Design the front cover of a drive carrier. It steadies the handle's pivot and holds the latch. x from the centreline, y back from the front, z up from the underside.

- Top at z 16.5 at most (neighbour at 16.8); bay mouth ±40.75. On the left it stops against the bay's front at y 8.
- Pivot post at (-32.7, 12.5): 4.2 across to z 14, then 3.6 to z 15, where an M2.5 button-head screw tightens. 200 N forward. The handle's hub ends at z 11.8; its bar swings round at radius 15.4. Its cam, z 5.3 to 11.2, swings a heel out through the cover's left side, 11 mm from the pivot, and pushes on the bay's front.
- Open handle: a tooth pushes right at x -32.7, y 23 to 25.5, z 5.3 to 11.2, with 134 N.
- Shut handle: a claw at x 36 to 38, z 5.5 to 11 pulls forward at y 10 with 35 N.
- Tray: seats at (±29.5, 24.5), z 2.1 with a sheet laid on them, for 3 mm thread-forming screws; bridges at x ±23.2, y 12.2 to 14.8, underside z 2.2; a slot in the left wall, y 31.9 to 37.1, above z 10.8.
- Light tips, 1.5 across, at x -37.6, z 3.8 and 12.7.
- An EMI spring stands behind the cover, from y 38.
- Warning label 62 x 11.6. Air passes front to back. UL 94 V-0.
- 200,000 a year.

Most of the loads arrive high above the floor, so the cover is a shell with a 1.5 mm roof, moulded in PC-ABS V0 and open below. The pivot boss hangs from the roof and surrounds the post's top. A 1.2 mm rib leads from it to a tenon in the tray's left wall, which takes part of the 200 N.

The left screw boss carries a pad for the handle's tooth, with a gusset behind it. On the right a 2 mm keeper rib holds the claw, and another gusset keeps the side wall from spreading.

Two hooks hold the front down. They are about 13 mm long and bend 0.75 mm to pass the bridges: 1.5 x 1.25 x 0.75 / 13² = 0.8% strain. Windows in the roof above them let the mould form their barbs without lifters. The left end is a round nose of 15.1 mm radius, so the handle's bar can swing past it. It holds the two light holes. The label lies in a recess 0.15 mm deep.

CAD program (FreeCAD, mm):

```python
"""Housing."""

from math import atan2, degrees, radians, sqrt, tan
import FreeCAD as App
import Part
from FreeCAD import Vector

WIDTH, BODY, HEIGHT, LENGTH = 85, 80.5, 16.5, 218
MID = HEIGHT / 2
WALL, EDGE_R = 1.5, 0.5
PLAY = 0.2  # between pieces that turn, slide or snap together
DRAFT, PIN_DRAFT, SHUT_OFF = 1, 0.6, 3
SLOPE, SHUT_SLOPE = tan(radians(DRAFT)), tan(radians(SHUT_OFF))
BAY_Y = 8
TRAY_IN = 37.2
SHEET = 0.6
TRAY_OUT = TRAY_IN + SHEET
SIDE_LOW = 2.4
TENON_Y = (32, 37)
TENON_Z = 11.3
SEAT_H = 0.9
FIXING_X = 29.5
FIXING_Y = 24.5
FIXINGS = [(-FIXING_X, FIXING_Y), (FIXING_X, FIXING_Y)]
CATCH_H = 2.2
AXLE_D = 4.2
AXLE_L = 14
NECK_D = 3.6
LAMP_X, LAMP_D, LAMP_Z = -37.6, 1.5, (3.8, HEIGHT - 3.8)
MOUTH_Y, REAR_Y, ROOF = 8, 38, HEIGHT - WALL
RAIL_Y = REAR_Y + 0.3
PIVOT, NOSE_R, NOSE_WALL, EAR_Y = Vector(-32.7, 12.5, 0), 15.1, 2, 7.4
FACET, NOSE_END = [(-26.2, 0), (-22.6, 1)], [(-26, NOSE_WALL), (-24.5, 0.95), (-24.5, -1)]
WINDOW, WINDOW_X, WINDOW_Y = (6.6, 3.1), 23.2, 13.45
HOOK_Y = WINDOW_Y + WINDOW[1] / 2
HOOK_FOOT, HOOK_CATCH, HOOK_T, HOOK_LEAN = SHEET + PLAY, CATCH_H - 0.25, (1.1, 1.4), 0.15
BARB, BARB_W = 0.8, 4.4
SINK_D, SINK_Z = 6.4, 15
BOSS_D, BOSS_Z = 8.8, AXLE_L - 2  # the pivot post's end is sunk into the boss
NOTCH_Y, NOTCH_Z = 3.4, 11.6  # the ear is open for the cam's heel
EAR_PAD = [(-WIDTH / 2, EAR_Y), (0.7 - WIDTH / 2, BAY_Y + NOTCH_Z * SLOPE), (-BODY / 2, BAY_Y + NOTCH_Z * SLOPE)]  # stops on the bay's front
KEEPER_X, KEEPER_T, KEEPER_RAMP = 36.2, 2, 1.2
STOP, STOP_L = (3.5, 3), 14  # the left screw's boss has a pad that stops the open handle, and a gusset
FIXING_BOSS, FIXING_PILOT, RIB, GUSSET_Z = 5.6, 2.5, 1.2, 6.3
REAR_NOTCH = (58, 0.7)
LABEL, LABEL_Y, LABEL_R, FILM = (62, 11.6), 28, 1.2, 0.1
FOOT_Z = 2 * SHEET + SEAT_H
UP, DOWN = Vector(0, 0, 1), Vector(0, 0, -1)


def level_wire(points, z):
    """A closed level polygon."""
    corners = [Vector(x, y, z) for x, y in points]
    return Part.makePolygon(corners + corners[:1])


def side_prism(points, x, length):
    """A prism along x, on a polygon given as y, z."""
    corners = [Vector(x, y, z) for y, z in points]
    return Part.Face(Part.makePolygon(corners + corners[:1])).extrude(Vector(length, 0, 0))


def line(start, end):
    return Part.LineSegment(start, end).toShape()


def arc(centre, start, end):
    """The shorter arc from start to end."""
    radius = start.distanceToPoint(centre)
    middle = centre + (start + end - centre * 2).normalize() * radius
    return Part.Arc(start, middle, end).toShape()


def drafted(points, height, nose=None):
    """A solid whose walls lean in from a counterclockwise outline, with cones at its inner corners.

    The side with the number nose is an arc round the pivot.
    """
    corners = [Vector(x, y, 0) for x, y in points]
    ends = corners[1:] + corners[:1]
    inset, rise = height * SLOPE, Vector(0, 0, height)

    # Inward normals at both ends of each side
    normals = []
    for i, (start, end) in enumerate(zip(corners, ends)):
        if i == nose:
            normals.append(((PIVOT - start).normalize(), (PIVOT - end).normalize()))
        else:
            normal = UP.cross(end - start).normalize()
            normals.append((normal, normal))

    # Where the sides before and after each corner end at the top
    tops = []
    for i, corner in enumerate(corners):
        before, after = normals[i - 1][1], normals[i][0]
        if before.cross(after).z > 1e-6:
            mitre = corner + rise + (before + after) * (inset / (1 + before.dot(after)))
            tops.append((mitre, mitre))
        else:
            tops.append((corner + rise + before * inset, corner + rise + after * inset))

    faces, low, high = [], [], []
    for i, (start, end) in enumerate(zip(corners, ends)):
        top_before, top_start = tops[i]
        top_end = tops[(i + 1) % len(tops)][0]
        if top_before.distanceToPoint(top_start) > 1e-6:
            turn = degrees(normals[i - 1][1].getAngle(normals[i][0]))
            faces.append(line(start, top_before).revolve(start, DOWN, turn))
            high.append(arc(start + rise, top_before, top_start))
        if i == nose:
            turn = degrees(normals[i][0].getAngle(normals[i][1]))
            faces.append(line(start, top_start).revolve(PIVOT, UP, turn))
            low.append(arc(PIVOT, start, end))
            high.append(arc(PIVOT + rise, top_start, top_end))
        else:
            faces.append(Part.Face(Part.makePolygon([start, end, top_end, top_start, start])))
            low.append(line(start, end))
            high.append(line(top_start, top_end))
    faces += [Part.Face(Part.Wire(low)), Part.Face(Part.Wire(high))]
    shell = Part.Shell(faces)
    shell.sewShape()
    return Part.makeSolid(shell.Shells[0])


def round_top(solid, z, radius):
    return solid.makeFillet(radius, [e for e in solid.Edges if e.BoundBox.ZMin > z - 0.01])


def housing_room():
    """The housing's inside, open below, at the mouth, at the rear and on the left."""
    inner, ear = BODY / 2 - WALL, WALL - WIDTH / 2
    room = drafted(
        [(ear, RAIL_Y + 1), (ear, NOSE_WALL), *NOSE_END, (inner, NOSE_END[-1][1]), (inner, RAIL_Y + 1)],
        ROOF,
    )
    room = round_top(room, ROOF, EDGE_R)
    lean = NOTCH_Z * SHUT_SLOPE
    notch = side_prism(
        [(NOTCH_Y, 0), (NOTCH_Y + REAR_Y, 0), (NOTCH_Y + REAR_Y - lean, NOTCH_Z), (NOTCH_Y + lean, NOTCH_Z)],
        PIVOT.x,
        -WIDTH / 2,
    )
    return room.fuse(notch)


def housing_rear():
    """What lies behind the housing's walls, whose ends lean for the mould's shut-off."""
    return side_prism(
        [(REAR_Y - ROOF * SHUT_SLOPE, 0), (LENGTH, 0), (LENGTH, HEIGHT), (REAR_Y, HEIGHT), (REAR_Y, ROOF)],
        -WIDTH,
        2 * WIDTH,
    )


def housing_body():
    """The housing's outside, with the nose that the handle swings round."""
    # Where the arc and the ear's pad meet the mouth
    nose_x = PIVOT.x + sqrt(NOSE_R**2 - (PIVOT.y - MOUTH_Y) ** 2)
    (ear_x, ear_y), (pad_x, pad_y), _ = EAR_PAD
    step_x = ear_x + (pad_x - ear_x) * (MOUTH_Y - ear_y) / (pad_y - ear_y)
    body = drafted(
        [
            (-WIDTH / 2, PIVOT.y - NOSE_R),
            (PIVOT.x, PIVOT.y - NOSE_R),
            (nose_x, MOUTH_Y),
            (BODY / 2, MOUTH_Y),
            (BODY / 2, RAIL_Y + 1),
            (-BODY / 2, RAIL_Y + 1),
            EAR_PAD[2],
            EAR_PAD[1],
            (step_x, MOUTH_Y),
            (-WIDTH / 2, MOUTH_Y),
        ],
        HEIGHT,
        nose=1,
    )
    # The flat front and the facet trim the nose
    profile = [(-SLOPE, -1), (-5, -1), (-5, HEIGHT + 1), ((HEIGHT + 1) * SLOPE, HEIGHT + 1)]
    front = side_prism(profile, -50, 60)
    (x, y), (end_x, end_y) = FACET
    facet = side_prism(profile, -1, 7)
    facet = facet.rotated(Vector(0, 0, 0), UP, degrees(atan2(end_y - y, end_x - x)))
    facet = facet.translated(Vector(x, y, 0))
    body = body.cut(front).cut(facet).Solids[0]
    return round_top(body, HEIGHT, 0.3)


def lamp_holes():
    return Part.makeCompound(
        [
            Part.makeCylinder(LAMP_D / 2 + 0.1, NOSE_WALL + 0.5, Vector(LAMP_X, 0, z), Vector(0, 1, 0))
            for z in LAMP_Z
        ]
    )


def hook_width(z):
    return WINDOW[0] - 2 * (ROOF - z) * SHUT_SLOPE


def block(low, high, centered):
    """A block between two level rectangles, each given as x, y, z, length, width."""
    wires = []
    for x, y, z, length, width in (low, high):
        if centered[0]:
            x -= length / 2
        if centered[1]:
            y -= width / 2
        wires.append(level_wire([(x, y), (x + length, y), (x + length, y + width), (x, y + width)], z))
    return Part.makeLoft(wires, True)


def rib(x, y, length, width, depth):
    """A drafted rib that hangs from the roof, with its low corner at x, y."""
    lean = depth * tan(radians(PIN_DRAFT))
    return block(
        (x + lean, y + lean, ROOF - depth, length - 2 * lean, width - 2 * lean),
        (x, y, ROOF, length, width),
        centered=(False, False),
    )


def keeper_outline(z, lean):
    y, rear = MOUTH_Y + z * SLOPE, KEEPER_T - lean * 2 / 3
    outline = [(KEEPER_RAMP - 2 * lean, y), (3, y), (3, y + rear), (-lean, y + rear)]
    return level_wire([(KEEPER_X + px, py) for px, py in outline], z)


def centred_box(x, y, z, length, width, height):
    return Part.makeBox(length, width, height, Vector(x - length / 2, y - width / 2, z))


housing = housing_body().cut(housing_room())

# Keeper for the latch; its flank carries on the claw's ramp, and it stands on the tray's wall
keeper = Part.makeLoft([keeper_outline(SIDE_LOW, 0), keeper_outline(ROOF, 0.15)], True)
housing = housing.fuse(keeper)

# Pivot boss and screw bosses
for places, d, foot in (([(PIVOT.x, PIVOT.y)], BOSS_D, BOSS_Z), (FIXINGS, FIXING_BOSS, FOOT_Z)):
    for x, y in places:
        boss = Part.makeCone(
            d / 2, d / 2 + (ROOF - foot) * SLOPE * PIN_DRAFT, ROOF - foot, Vector(x, y, foot)
        )
        housing = housing.fuse(boss)

# Low ribs stiffen the roof; two of them tie the pivot boss to the stop, and one to the tenon
for x, y, length, width in (
    (-FIXING_X, FIXING_Y - RIB / 2, 2 * FIXING_X, RIB),
    (-FIXING_X - RIB / 2, PIVOT.y + 1, RIB, REAR_Y - 3 - PIVOT.y),
    (FIXING_X - RIB / 2, PIVOT.y + 1, RIB, REAR_Y - 3 - PIVOT.y),
    (PIVOT.x + 0.1, PIVOT.y, RIB, FIXING_Y - PIVOT.y),
    (PLAY - TRAY_IN, PIVOT.y, RIB, TENON_Y[1] - PIVOT.y),
):
    housing = housing.fuse(rib(x, y, length, width, ROOF - BOSS_Z - 0.3))
housing = housing.fuse(
    rib(-TRAY_OUT, TENON_Y[0], SHEET + PLAY + RIB, TENON_Y[1] - TENON_Y[0], ROOF - TENON_Z)
)
housing = housing.cut(housing_rear())

# The pad that the cam's tooth meets when the handle is open, and the gusset behind it
stop_z = FOOT_Z + 1
housing = housing.fuse(
    block(
        (PIVOT.x + (MID - stop_z) * SLOPE * PIN_DRAFT, FIXING_Y, stop_z, *STOP),
        (PIVOT.x + (MID - ROOF) * SLOPE * PIN_DRAFT, FIXING_Y, ROOF, STOP[0], STOP[1] + 0.3),
        centered=(False, True),
    )
)
housing = housing.fuse(
    block(
        (-FIXING_X, FIXING_Y, GUSSET_Z, FIXING_BOSS / 2 + 1, RIB - 0.2),
        (-FIXING_X, FIXING_Y, ROOF, STOP_L, RIB),
        centered=(False, True),
    )
)

# Gusset that keeps the keeper's wall from spreading
housing = housing.fuse(
    rib(FIXING_X, FIXING_Y - RIB / 2, BODY / 2 - FIXING_X - 0.5, RIB, ROOF - GUSSET_Z)
)

# Hooks, moulded through the windows above them
for x in (-WINDOW_X, WINDOW_X):
    y, top = HOOK_Y - HOOK_LEAN, HOOK_CATCH
    hook = block(
        (x, y, HOOK_FOOT, hook_width(HOOK_FOOT), HOOK_T[0]),
        (x, HOOK_Y, ROOF, hook_width(ROOF), HOOK_T[1]),
        centered=(True, False),
    )
    barb = side_prism(
        [(y, HOOK_FOOT), (y + 0.5, HOOK_FOOT), (y + 0.5, top), (y - BARB, top), (y - BARB, top - 0.3)],
        x - BARB_W / 2,
        BARB_W,
    )
    housing = housing.fuse(hook).fuse(barb)

# Top face: windows, label recess, notch over the EMI spring, the screw's sink
for x in (-WINDOW_X, WINDOW_X):
    housing = housing.cut(centred_box(x, WINDOW_Y, ROOF, *WINDOW, WALL))
rear_notch = centred_box(0, REAR_Y, ROOF, REAR_NOTCH[0], 2 * REAR_NOTCH[1], WALL)
label = centred_box(0, LABEL_Y, HEIGHT - 1.5 * FILM, LABEL[0] + 0.6, LABEL[1] + 0.6, 1.5 * FILM)
label = label.makeFillet(LABEL_R + 0.3, [e for e in label.Edges if e.BoundBox.ZLength > FILM])
sink = Part.makeCone(
    SINK_D / 2 - 0.2, SINK_D / 2, HEIGHT - SINK_Z, Vector(PIVOT.x, PIVOT.y, SINK_Z)
)
housing = housing.cut(rear_notch).cut(label).cut(sink)

housing = housing.cut(Part.makeCylinder((NECK_D + PLAY) / 2, HEIGHT, PIVOT))
housing = housing.cut(Part.makeCylinder((AXLE_D + PLAY) / 2, AXLE_L, PIVOT))

for x, y in FIXINGS:
    depth = ROOF - FOOT_Z
    pilot = Part.makeCone(
        FIXING_PILOT / 2, FIXING_PILOT / 2 - depth * tan(radians(PIN_DRAFT)), depth, Vector(x, y, FOOT_Z)
    )
    housing = housing.cut(pilot)
housing = housing.cut(lamp_holes())

result = housing.removeSplitter()
Part.show(result)
```
